Behind a motor's rear bearing, an optical reader looks down at a glass disc on the shaft. This part carries the reader's board and sets its place. Heights are from the motor's rear face.

- Motor: a 16 mm bore on the axis, 3.8 mm deep to the bearing; M2.5 threads at x = ±14.3 mm, for screws 6 mm long
- Board: 46 mm round, underside at 9.8 mm. It has 2.4 mm holes 20.4 mm from the axis at 45° and 225°, for 2.2 mm thread-forming screws, and 2 mm locating holes 20.8 mm out at 150° and 315°
- Turning inside: an 8 mm shaft, a hub 12 mm across from 1.8 mm up, widening to 18 mm at 6.2 mm, and the disc, 35 mm across, from 7 to 8 mm
- A key must reach the hub's set screw, 4.5 mm up, from the side
- Surrounding cover: 47.5 mm clear
- Warm motor, up to 3,000 rpm; 30,000 a year

The reader's height and centring are what this part is for, so it is moulded in PBT-GF30, which is stiff and takes up little moisture. It is a cup 46 mm across and 9.8 mm high, with walls of 1.4 to 1.7 mm and a 1.6 mm floor.

A 15.95 mm pilot, 1.5 mm deep, centres it in the motor's bore within 0.025 mm. Two 1.95 mm pegs locate the board. They stand at 150° and 315°, not opposite each other, so the board fits one way only. Two bosses with 1.75 mm pilot holes take its screws; they clear the spinning disc by 0.5 mm.

Two windows 8 mm wide cut the wall down to the floor and let the key in to the set screw. The holes for the motor's screws are 2.7 mm, just clear, since the pilot does the centring. Draft is 1° on the walls, so the cup leaves a plain two-plate mould.

The part in CadQuery (millimetres):

```python
"""Encoder bracket."""

import math
import cadquery as cq

FRAME = 57
DRAFT = 1
FINE_DRAFT = 0.5
LEAD_IN, FLOOR_R = 0.3, 0.5
KIDNEY_R = 14.3
BRACKET_D, BRACKET_H, BRACKET_WALL, KEY_WINDOW_W = 46, 9.8, 1.6, 8
BRACKET_PILOT_D, BRACKET_PILOT_H, BRACKET_BORE, BRACKET_HOLE_D = 15.95, 1.5, 13.4, 2.7
BRACKET_SCREW_R = KIDNEY_R
BOARD_SCREW_R, BOARD_SCREW_ANGLE, BOARD_BOSS_D = 20.4, 45, 4.6
BOARD_PILOT_D = 1.75
BOARD_PILOT_L = 6
PEG_D = 1.95
PEG_H = 2.2
PEG_BOSS_D = 2.8
PEG_R, PEG_ANGLES = 20.8, (150, 315)  # not opposite, so the board fits one way only


def lean(height, degrees=DRAFT):
    return height * math.tan(math.radians(degrees))


def turned(point, degrees):
    c, s = math.cos(math.radians(degrees)), math.sin(math.radians(degrees))
    return (point[0] * c - point[1] * s, point[0] * s + point[1] * c)


BRACKET_HOLES = [(BRACKET_SCREW_R, 0), (-BRACKET_SCREW_R, 0)]
BOARD_HOLES = [turned((BOARD_SCREW_R, 0), BOARD_SCREW_ANGLE + a) for a in (0, 180)]
BOARD_PEGS = [turned((PEG_R, 0), a) for a in PEG_ANGLES]


def peg(diameter):
    """A moulded dowel with a lead-in; its root lies below z = 0."""
    return (
        cq.Workplane("XY", origin=(0, 0, -1))
        .circle(diameter / 2)
        .extrude(PEG_H + 1)
        .faces(">Z")
        .edges()
        .chamfer(LEAD_IN)
    )


dowel = peg(PEG_D)

# A key reaches the hub's set screw through two windows in the wall.
room_depth = BRACKET_H - BRACKET_WALL
windows = (
    cq.Workplane("XY", origin=(0, 0, BRACKET_H))
    .rect(KEY_WINDOW_W, FRAME)
    .extrude(-room_depth, taper=DRAFT)
)
room = (
    cq.Workplane("XY", origin=(0, 0, BRACKET_H))
    .circle(BRACKET_D / 2 - BRACKET_WALL)
    .extrude(-room_depth, taper=DRAFT)
    .union(windows)
    .faces("<Z")
    .edges()
    .fillet(FLOOR_R)
)

bracket = cq.Workplane("XY").circle(BRACKET_D / 2).extrude(BRACKET_H, taper=DRAFT).cut(room)

bracket = (
    bracket.copyWorkplane(cq.Workplane("XY"))
    .pushPoints(BOARD_HOLES)
    .circle(BOARD_BOSS_D / 2 + lean(BRACKET_H))
    .extrude(BRACKET_H, taper=DRAFT)
    .copyWorkplane(cq.Workplane("XY", origin=(0, 0, BRACKET_H)))
    .pushPoints(BOARD_HOLES)
    .circle(BOARD_PILOT_D / 2)
    .cutBlind(-BOARD_PILOT_L, taper=FINE_DRAFT)
    .copyWorkplane(cq.Workplane("XY"))
    .pushPoints(BOARD_PEGS)
    .circle(PEG_BOSS_D / 2 + lean(BRACKET_H))
    .extrude(BRACKET_H, taper=DRAFT)
)
for x, y in BOARD_PEGS:
    bracket = bracket.union(dowel.translate((x, y, BRACKET_H)))

bracket = (
    bracket.copyWorkplane(cq.Workplane("XY"))
    .circle(BRACKET_PILOT_D / 2)
    .extrude(-BRACKET_PILOT_H)
    .faces("<Z")
    .edges()
    .chamfer(LEAD_IN)
    .copyWorkplane(cq.Workplane("XY", origin=(0, 0, BRACKET_WALL)))
    .circle(BRACKET_BORE / 2 + lean(2 * BRACKET_WALL))
    .cutBlind(-2 * BRACKET_WALL, taper=DRAFT)
    .copyWorkplane(cq.Workplane("XY", origin=(0, 0, BRACKET_H)))
    .pushPoints(BRACKET_HOLES)
    .hole(BRACKET_HOLE_D)
)

result = bracket
```
